A small stepper swings an instrument's arm through two gear stages. This is the driven wheel of the first. Heights are from a shoulder on its shaft, formed by the upper end of a small gear 9 mm across.
- Above the shoulder the shaft has a knurled seat of 6.53 mm, 8.5 long. The wheel must never slip on it.
- The motor's gear has 20 teeth of module 0.5, from 1 below the shoulder to 6 above it. Its centre is 23 mm away, and this wheel must turn 3.6 times slower.
- The motor's mounting plate lies 14 mm above the shoulder.
- Peak torque is 0.25 N·m in both directions, at about 52 rpm.
- Greased, under a closed cover that grows warm.
- 600 a year.

A ratio of 3.6 to 20 teeth gives 72 teeth, and with module 0.5 the wheel is 37 mm over its tips. The tooth force is 0.25 / 0.018 = 14 N. A face of 4 mm then sees about 16 MPa at the root, and it lies wholly within the motor gear's 7 mm, so small errors in height don't matter.

I use free-cutting brass, turned and hobbed. It keeps its size in the warm cover, where a plastic hub could relax on its press fit.

Slip is the real risk, so the wheel has a hub of 12 mm, 8 mm long. Its 6.5 mm bore is pressed over the knurled seat with 0.03 mm of interference, along twice the length that the toothed disc alone would offer. The wheel stops on the shoulder, which sets its height. A lead-in at the bore's lower end starts it straight.

CAD program (CadQuery, mm):

```python
"""Swing first wheel."""

import math
import cadquery as cq

LEAD_IN = 0.4


def polar(radius, angle):
    return radius * math.cos(math.radians(angle)), radius * math.sin(math.radians(angle))


FINE = 0.5
BACKLASH = 0.06
SWING_FIRST = 72
SWING_FIRST_FACE, SWING_FIRST_HUB = 4, (6, 8)
IDLER_SEAT = 6.5


def teeth(module, count):
    """Involute outline, 20 degrees, a tooth on +x."""
    pitch = module * count / 2
    base, root, tip = pitch * math.cos(math.radians(20)), pitch - 1.25 * module, pitch + module

    def involute(r):
        a = math.acos(base / r)
        return math.tan(a) - a

    def half(r):
        return math.degrees((math.pi * module / 2 - BACKLASH) / (2 * pitch) + involute(pitch) - involute(r))

    def at(r, side, tooth):
        return polar(r, 360 * tooth / count + side * half(r))

    outline = cq.Workplane("XY").moveTo(*at(root, -1, 0))
    for k in range(count):
        if k > 0:
            outline = outline.lineTo(*at(root, -1, k))
        outline = (
            outline.threePointArc(at(pitch, -1, k), at(tip, -1, k))
            .lineTo(*at(tip, 1, k))
            .threePointArc(at(pitch, 1, k), at(root, 1, k))
        )
    return outline.close()


count = SWING_FIRST
face = SWING_FIRST_FACE
hub_radius, hub_height = SWING_FIRST_HUB
bore = IDLER_SEAT

wheel = teeth(FINE, count).extrude(face)
wheel = wheel.union(cq.Workplane("XY").circle(hub_radius).extrude(hub_height))

# A hole that fits, with its lead-in.
wheel = wheel.faces("<Z").workplane(origin=(0, 0, 0)).cskHole(bore, bore + 2 * LEAD_IN, 90)

result = wheel
```
